Each side of a small aircraft rests on a straight skid, held at its middle by a leg joint and shod at both ends with a rubber cap.

Measured from the middle of the skid:
- Leg joint: a 14.1 mm bore, 19 mm long, centred at zero. A 2 mm pin from below must fix the skid endways.
- Caps: 13.4 mm bore, stretched on over the last 24 mm at each end. The part of the cap that touches the ground is centred 7 mm inside the skid's end.
- For standing on slopes, the two ground contacts must be at least 350 mm apart.
- A hard landing puts 63 N upward on each cap.
- The leg joint clears the ground by 4.5 mm and should not strike it.
- The skid lies in wet grass, and low mass matters.
- 400 pieces a year.

Stock tube suits this: roll-wrapped carbon-fibre phenolic laminate, 14 mm outside and 10 mm inside, cut with a diamond saw. The outside fits the joint with room for adhesive, and stretches the caps by 0.6 mm.

At 384 mm long the ground contacts are 370 mm apart. In the hard landing each cap bends the middle by 63 N × 185 mm = 11.7 N m. On 199 mm³ that is 59 MPa.

The only feature is a 2.05 mm hole at mid-length, through one wall. The pin centres the tube in the joint while the adhesive cures, and holds it if the bond fails. The hole faces down because the pin comes from below. That is the stretched side in a landing, so the stress at its edge is perhaps three times the mean. It is the place to look at after a drop test; the joint covers it, so the tested joint must be sawn open.

The part in FreeCAD (millimetres):

```python
"""Skid tube. It runs along +Z from one end at z = 0, so the middle of the skid is at z = 192; -Y faces the ground."""

import FreeCAD as App
import Part
from FreeCAD import Vector

DOWEL_HOLE = 2.05
SKID_D = 14
SKID_BORE = 10
SKID_L = 384


def tube(outside, inside, length):
    piece = Part.makeCylinder(outside / 2, length)
    return piece.cut(Part.makeCylinder(inside / 2, length))


SKID_TUBE_HOLES = [(SKID_L / 2, DOWEL_HOLE)]
outside = SKID_D
inside = SKID_BORE
length = SKID_L
holes = SKID_TUBE_HOLES
side = Vector(0, -1, 0)

piece = tube(outside, inside, length)
for place, diameter in holes:
    piece = piece.cut(Part.makeCylinder(diameter / 2, outside, Vector(0, 0, place), side))

result = piece
Part.show(result)
```
